The running surface of a 5 t AGV drive wheel. The axle stands 230 mm above the floor. The wheel sits between fork plates 208 mm apart, under a guard 238 mm above the axle.

It goes onto an iron hub 186 mm wide. Measured from the hub's middle, the rim is Ø414 out to 81 mm, falls by a 2 mm chamfer to Ø410 at 83 mm, then steps down to Ø384 out to 93 mm. Four grooves, 10 mm wide and 2 mm deep, are centred 20 and 60 mm either side of the middle.

It carries 49 kN at up to 64 m/min, drives with 2,500 N·m at peak, takes 20 kN sideways, and is scrubbed when the wheel steers on the spot. Floors are dusty concrete and mustn't be damaged. Two hundred a year.

Scrubbing under 49 kN wears a tread faster than rolling does, so this is a polyurethane rubber of about 93 Shore A: hard enough for the load, soft enough for concrete.

It is poured round the blasted and primed hub in a mould and cured there. The liquid fills the rim's grooves and wraps the crown's sides, which a pressed-on band couldn't do. The bond works mainly over the patch that stands on the floor, roughly 60 mm long and 170 mm wide: 2,500 N·m at a radius of 207 mm is 12 kN, or about 1.2 MPa there, and 20 kN sideways is about 2 MPa. A sound bond to blasted and primed iron holds several times that. The side wraps, 10 mm wide, stop it creeping under side force.

The outside is Ø460, from the axle height, which gives 23 mm over the crown and 38 mm at the end faces. It uses the hub's full 186 mm and leaves 11 mm to each fork plate. An 8 mm radius takes the sharp edge off, where steering would tear it, and leaves 170 mm flat on the floor.

The model, in CadQuery:

```python
"""Tread. Poured onto the blasted and primed hub, and cured there."""

import cadquery as cq

WHEEL_D, WHEEL_W, TREAD_EDGE = 460, 186, 8
HUB_D = 384
HUB_END = WHEEL_W / 2
CROWN_D, CROWN_END, CROWN_EDGE = 414, 83, 2  # the tread wraps round this crown's sides, and is 23 thick over it, which the mould cures without voids
RIM_GROOVES, RIM_GROOVE_W, RIM_GROOVE_DEPTH = (-60, -20, 20, 60), 10, 2  # they key the poured tread


def section(points):
    """A half section through (diameter, z) corners, to be revolved about Z."""
    return cq.Workplane("XZ").polyline([(d / 2, z) for d, z in points]).close()


def band(inner, outer, z, height):
    """The half section of a plain ring."""
    return section([(inner, z), (outer, z), (outer, z + height), (inner, z + height)])


def rim_corners():
    """Where hub and tread meet, from end to end."""
    half = [(HUB_D, HUB_END), (HUB_D, CROWN_END), (CROWN_D - 2 * CROWN_EDGE, CROWN_END), (CROWN_D, CROWN_END - CROWN_EDGE)]
    return [(d, -z) for d, z in half] + half[::-1]


def rim_groove(z):
    return band(CROWN_D - 2 * RIM_GROOVE_DEPTH, CROWN_D + 2, z - RIM_GROOVE_W / 2, RIM_GROOVE_W)


tread = (
    section([*rim_corners(), (WHEEL_D, HUB_END), (WHEEL_D, -HUB_END)])
    .revolve(360, (0, 0, 0), (0, 1, 0))
    .edges(cq.selectors.RadiusNthSelector(-1))
    .fillet(TREAD_EDGE)
)
for z in RIM_GROOVES:
    tread = tread.union(rim_groove(z).revolve(360, (0, 0, 0), (0, 1, 0)))

result = tread
```
